This closes a drone's battery for good: users must not be able to open it. Coordinates in mm: x aft, y right, z up.

The tray is ABS with 1.1 mm walls. Its rim is at z 25.15, x −9 to 72, y ±16.6, with 1.6 mm corners. The hull's deck is at z 26.4, and the battery slides beneath it. A cooling window in the deck, 10 × 24, lies over the charger.

Inside, a charge board lies loose on ledges at x −7.7 to 8.8, y ±14.8, top face z 19.8. It must not lift, and it gives off almost 1 W while charging. The cell behind it starts at x 10.5; its foam pad presses on the lid, and a 10 g knock adds 4 N. In the front wall, the USB-C opening is centred on y 8.3 and runs up to the rim; it is 9.4 wide at its foot, z 19.75, and 10.0 at the rim. Only the part below z 23.2 should stay open. The board's XT30 socket stands in a second opening, centred on y −6.5 and 11.0 wide at the rim; the socket's top is at z 25.0. 100,000 a year.

A permanent joint to an ABS tray is simplest if the lid is ABS too, because the two can then be welded ultrasonically. There are no screws to find and no glue to cure. But the tray's rim is flat, and under a flat lid the melting would have no place to start and the weld would be weak and uneven. So the underside has an energy director: a pointed ridge 0.25 mm high and 0.5 mm wide, its middle 0.55 mm in from the lid's edge, all the way round except over the two front openings.

The plate is 1.0 mm thick, so its top is at z 26.15 and slides 0.25 mm below the deck, or 0.19 mm once the ridge has melted to a film of about 0.06 mm. A 0.4 mm chamfer round the top edge helps it in. Lips 1.2 mm deep along both sides and the tail fit inside the tray's walls with 0.08 mm of clearance. They stop the lid from moving sideways or aft while it is welded, but not from sliding forward. A fourth lip does that, behind the front wall and between the two openings: 3 mm wide, centred on y 1.1, with the same depth and clearance.

Two ribs reach down to 0.03 mm above the board's edges near its rear end and keep it on its ledges there. At the front, the XT30 socket does this: its top is 0.15 mm below the plate. The weld's film adds 0.06 mm to both gaps. A tab at the front, 9.3 mm wide, closes the USB opening down to z 23.2, but for gaps of 0.2 to 0.3 mm at its sides. Eight slots above the board let the charger's heat out. Everything below the plate points the same way, so a plain two-part mould makes it.

CAD program (build123d, mm):

```python
"""Battery lid."""

import math
from build123d import *

SUB = Mode.SUBTRACT
SIDES = (-1, 1)
WALL, THIN, RIB = 1.1, 1, 1  # THIN: the belly's wall and the battery's lid
DRAFT = 1.2
RIB_DRAFT = 0.8
DECK_Z = 26.4
PLAY = 0.25
BELLY_Z = 9
SOLE_Z = BELLY_Z + THIN
PACK_X, PACK_Y, PACK_Z = (-9, 72), 16.6, (SOLE_Z + 0.1, DECK_Z - PLAY)
LID_Z = PACK_Z[1] - THIN
CELL_X = (10.5, 70.5)
CHARGER_X, CHARGER_Y, CHARGER_Z = (-7.7, 8.8), 14.8, 18.8
USB_Y, USB_W, USB_H = 8.3, 9.4, 3.4  # opening for a USB-C plug
XT30_Y = -6.5  # middle of the XT30 socket's opening
RIDGE_H = 0.25  # energy director


def tan(degrees):
    return math.tan(math.radians(degrees))


def outline(points, radius=0):
    """A flat face through the points, with round corners."""
    face = Face(Wire.make_polygon([(*p, 0) for p in points]))
    return face.fillet_2d(radius, face.vertices()) if radius else face


def oblong(xs, ys, radius=0):
    return outline([(xs[0], ys[0]), (xs[1], ys[0]), (xs[1], ys[1]), (xs[0], ys[1])], radius)


def prism(face, z0, z1, draft=DRAFT):
    """The face at height z0, drawn to z1 and narrowing that way."""
    if not draft:
        return Solid.extrude(Pos(0, 0, z0) * face, (0, 0, z1 - z0))
    solid = Solid.extrude_taper(face, face.normal_at() * abs(z1 - z0), draft)
    return Pos(0, 0, z0) * (solid if solid.center().Z * (z1 - z0) > 0 else solid.mirror(Plane.XY))


def rib(xs, ys, z0, z1, draft=RIB_DRAFT):
    """A rib that stands on z0 and has these sizes at its tip, z1."""
    grow = abs(z1 - z0) * tan(draft)
    (x0, x1), (y0, y1) = sorted(xs), sorted(ys)
    return prism(oblong((x0 - grow, x1 + grow), (y0 - grow, y1 + grow)), z0, z1, draft)


def across(middle):
    """The two faces of a rib."""
    return middle - RIB / 2, middle + RIB / 2


def block(xs, ys, zs):
    return prism(oblong(xs, ys), *zs, 0)


def charger_vents():
    with BuildSketch() as vents:
        with Locations((sum(CHARGER_X) / 2, 0)), GridLocations(3.2, 12, 4, 2):
            SlotOverall(9, 1.4, rotation=90)
    return vents.sketch


def lid_plan(inset):
    """The lid's outline, moved in by inset."""
    return oblong((PACK_X[0] + inset, PACK_X[1] - inset), (inset - PACK_Y, PACK_Y - inset), 1.6 - inset)


with BuildPart() as ridge:  # the energy director, over the middle of the tray's rim; its tip is 0.04 wide
    add(prism(lid_plan(0.3), LID_Z, LID_Z - RIDGE_H, 43))
    add(prism(lid_plan(0.57), LID_Z - RIDGE_H, LID_Z, 43), mode=SUB)
    # Not over the front openings, which are this wide at the rim
    add([block((PACK_X[0], PACK_X[0] + 2), (y - w / 2, y + w / 2), (LID_Z - 1, LID_Z + 1)) for y, w in ((XT30_Y, 11), (USB_Y, 10))], mode=SUB)

with BuildPart() as lid:
    with BuildSketch(Plane.XY.offset(LID_Z)):
        add(oblong(PACK_X, (-PACK_Y, PACK_Y), 1.6))
    extrude(amount=THIN)
    chamfer(lid.faces().sort_by(Axis.Z)[-1].edges(), 0.4)
    extrude(Pos(0, 0, LID_Z) * charger_vents(), amount=THIN, mode=SUB)
    add(ridge.part)
    # Lips that locate it for welding, ribs that hold the board down, and the tab over the USB-C socket
    for side in SIDES:
        add(block((CELL_X[0], PACK_X[1] - 2), (side * (PACK_Y - 2.1), side * (PACK_Y - WALL - 0.08)), (LID_Z - 1.2, LID_Z)))
        add(rib(across(CHARGER_X[1] - 3), (side * (CHARGER_Y - 1), side * (CHARGER_Y + 0.5)), LID_Z, CHARGER_Z + 1.03))
    add(block((PACK_X[1] - 2.1, PACK_X[1] - WALL - 0.08), (-12, 12), (LID_Z - 1.2, LID_Z)))
    add(block((PACK_X[0] + WALL + 0.08, PACK_X[0] + 2.1), (-0.4, 2.6), (LID_Z - 1.2, LID_Z)))  # between the front openings
    add(block((PACK_X[0] + 0.05, PACK_X[0] + 1), (USB_Y - USB_W / 2 + 0.05, USB_Y + USB_W / 2 - 0.05), (CHARGER_Z + 1 + USB_H, LID_Z)))

result = lid.part
```
